This part closes the back of a motor housing, holds the rear bearing and is the surface that the brake rubs on. The datum is the housing's rear face.

Its neighbours are:
- the housing, with a bore of 170
- four M6 tie rods on a 93 radius, each pulling 7 kN, and up to 11 kN when hot
- a 6306 bearing, 72 by 19, its back 3 behind the datum, clamped from inside by a cover with three M5 screws on a 44 radius
- a shaft seal 47 by 7 behind the bearing
- the shaft, 30 thick here, with a circlip 1.5 thick right behind the bearing
- a friction ring, 100 to 130 across, which presses 20 behind the datum with 3.1 kN
- the brake's magnet, on four M8 screws and two dowels of 8, all on a 75.5 radius
- a dust band round the brake, stretched on 170, whose bead needs a groove 3 wide and 0.8 deep, 2 from the back edge.

The brake gives up to 127 N m. Dust is about, and it can be -30 °C. 2,000 a year.

Cast iron suits both jobs: the lining grips it with a friction of about 0.35, and it holds threads well. In aluminium the brake would need a separate friction plate. Sand casting keeps the tooling cheap at 2,000 a year, and turning from both sides finishes the seats.

The spigot is 170.08, tight in the housing's 170, so it keeps the bearing central through the first 40 K or so of warming. Beyond that the tie rods' grip has to hold it. The web is 12 thick. An M8 hole with its drill point goes almost 19 deep and would break through, so a rib 18 wide stands under each brake screw and dowel.

The cover's screw heads sink 6 into the back. Their counterbores end at radius 49, just inside the friction ring. Four lugs on the 13 thick rim take the tie rods. A groove round the back edge holds the bead of a dust band.

CAD program (CadQuery, mm):

```python
"""Rear shield."""

from math import cos, radians, sin, tan
import cadquery as cq

PITCH = {3: 0.5, 4: 0.7, 5: 0.8, 6: 1, 8: 1.25, 10: 1.5, 14: 1, 16: 1.5, 20: 1.5}
TAP_DRILL = {3: 2.5, 4: 3.3, 5: 4.2, 6: 5, 8: 6.8, 10: 8.5, 14: 13, 16: 14.5, 20: 18.5}
CLEAR = {3: 3.4, 4: 4.5, 5: 5.5, 6: 6.6, 8: 9}
SAND_DRAFT = 2
LIP_D = 36
HOUSING_X, HOUSING_L = -47, 443
BORE_D = 170
ROOT_R = 91
TIE_R = 93
SHIELD_SPIGOT_D = BORE_D + 0.08
SHIELD_SPIGOT_H = 5
HOUSING_END = HOUSING_X - HOUSING_L
BEARING_OD = 72
SEAL_OD, SEAL_W = 47, 7
REAR_BEARING_X = -493
REAR_T, REAR_RIM_T, REAR_PARTING, REAR_WEB_Z, REAR_HUB_R, REAR_HUB_Z, REAR_ROOM_R = 20, 13, -8, -8, 52, 18, 78
REAR_SEAL_Z, CLIP_ROOM_D, LUG_D, REAR_RIB_T, REAR_RIB_Z = -15, 62, 16, 18, 2
COVER_SCREW_R = 44
COVER_SINK = 6
YOKE_D = 170
BRAKE_R, BRAKE_SCREW_ANGLE, BRAKE_THREAD = 75.5, 60, 15
DOWEL_D = 8
DOWEL_ANGLE = 15
DOWEL_SEAT = 12
BAND_GROOVE = (2, 3, 0.8)


def polar(radius, angle):
    return radius * cos(radians(angle)), radius * sin(radians(angle))


def circle_of(radius, count, start=0):
    return [polar(radius, start + 360 * k / count) for k in range(count)]


def lean(height, angle):
    return height * tan(radians(angle))


def turned(points):
    """A round piece from its half section (radius, z)."""
    return cq.Workplane("XZ").polyline(points).close().revolve(360, (0, 0, 0), (0, 1, 0))


def tapped(d, depth):
    """A blind tapped hole down from z = 0, with the rest of its drilled hole."""
    r, end = TAP_DRILL[d] / 2, depth + 2 * PITCH[d]
    return turned([(0, 0), (d / 2, 0), (d / 2, -depth), (r, -depth), (r, -end), (0, -end - lean(r, 20))])


def reamed(d, depth):
    """A blind reamed hole down from z = 0, with the rest of its drilled hole."""
    r, end = (round(d) - 0.2) / 2, depth + 1
    return turned([(0, 0), (d / 2 + 0.5, 0), (d / 2, -0.5), (d / 2, -depth), (r, -depth), (r, -end), (0, -end - lean(r, 20))])


def rear_lug():
    """A lug for a tie rod, drafted both ways from the parting."""
    middle = cq.Workplane("XY", origin=(TIE_R - 2, 0, REAR_PARTING)).slot2D(4 + LUG_D, LUG_D)
    upper = middle.extrude(-REAR_PARTING, taper=SAND_DRAFT)
    lower = (
        cq.Workplane("XY", origin=(TIE_R - 2, 0, REAR_PARTING))
        .slot2D(4 + LUG_D, LUG_D)
        .extrude(-REAR_RIM_T - REAR_PARTING, taper=SAND_DRAFT)
    )
    return upper.union(lower)


def rear_rib():
    """A rib under each screw and dowel of the brake."""
    return (
        cq.Workplane("XY", origin=((REAR_HUB_R + REAR_ROOM_R) / 2 - 1, 0, REAR_WEB_Z - 1))
        .rect(REAR_ROOM_R - REAR_HUB_R + 6, REAR_RIB_T)
        .extrude(REAR_RIB_Z - REAR_WEB_Z + 1, taper=SAND_DRAFT)
    )


def band_groove(edge, way):
    """The groove for a bead of the dust band, as (radius, z), going from an edge up (1) or down (-1)."""
    (start, width, depth), r = BAND_GROOVE, YOKE_D / 2
    near, far = edge + way * start, edge + way * (start + width)
    return [(r, near), (r - depth, near), (r - depth, far), (r, far)]


pilot, seat, seal, shoulder, spigot = SHIELD_SPIGOT_D / 2, BEARING_OD / 2, SEAL_OD / 2, REAR_BEARING_X - HOUSING_END, YOKE_D / 2
shield = turned([
    (LIP_D / 2, -REAR_T), (spigot - 0.5, -REAR_T), (spigot, 0.5 - REAR_T), *band_groove(-REAR_T, 1), (spigot, -REAR_RIM_T),
    (ROOT_R, -REAR_RIM_T), (ROOT_R + 0.25, REAR_PARTING), (ROOT_R, 0), (pilot, 0), (pilot, SHIELD_SPIGOT_H - 0.8), (pilot - 0.8, SHIELD_SPIGOT_H),
    (REAR_ROOM_R, SHIELD_SPIGOT_H), (REAR_ROOM_R - 1, REAR_WEB_Z), (REAR_HUB_R + 2, REAR_WEB_Z), (REAR_HUB_R, REAR_HUB_Z), (seat + 1, REAR_HUB_Z), (seat, REAR_HUB_Z - 1),
    (seat, shoulder), (CLIP_ROOM_D / 2, shoulder), (CLIP_ROOM_D / 2, REAR_SEAL_Z + SEAL_W + 1), (seal + 0.5, REAR_SEAL_Z + SEAL_W + 1), (seal, REAR_SEAL_Z + SEAL_W),
    (seal, REAR_SEAL_Z), (LIP_D / 2, REAR_SEAL_Z)])

# the two corners at the floor of the room around the hub
shield = (
    shield.edges("%CIRCLE")
    .filter(lambda e: abs(e.Center().z - REAR_WEB_Z) < 0.01 and REAR_HUB_R < e.radius() < REAR_ROOM_R)
    .fillet(4)
)

for angle in range(0, 360, 90):
    shield = shield.union(rear_lug().rotate((0, 0, 0), (0, 0, 1), angle))
for angle in (*range(BRAKE_SCREW_ANGLE, 360, 90), DOWEL_ANGLE, DOWEL_ANGLE + 180):
    shield = shield.union(rear_rib().rotate((0, 0, 0), (0, 0, 1), angle))

# the holes go in from the rear face; seen from there, angles run the other way
rear = cq.Workplane(cq.Plane(origin=(0, 0, -REAR_T), xDir=(1, 0, 0), normal=(0, 0, -1)))
screw_hole = tapped(8, BRAKE_THREAD).val()
dowel_hole = reamed(DOWEL_D, DOWEL_SEAT + 1).val()
shield = (
    shield.copyWorkplane(rear)
    .pushPoints(circle_of(TIE_R, 4))
    .hole(CLEAR[6])
    .pushPoints(circle_of(COVER_SCREW_R, 3, -90))
    .cboreHole(CLEAR[5], 10, COVER_SINK)
    .pushPoints(circle_of(BRAKE_R, 4, -BRAKE_SCREW_ANGLE))
    .cutEach(lambda loc: screw_hole.moved(loc), True)
    .pushPoints(circle_of(BRAKE_R, 2, -DOWEL_ANGLE))
    .cutEach(lambda loc: dowel_hole.moved(loc), True)
)

result = shield
```
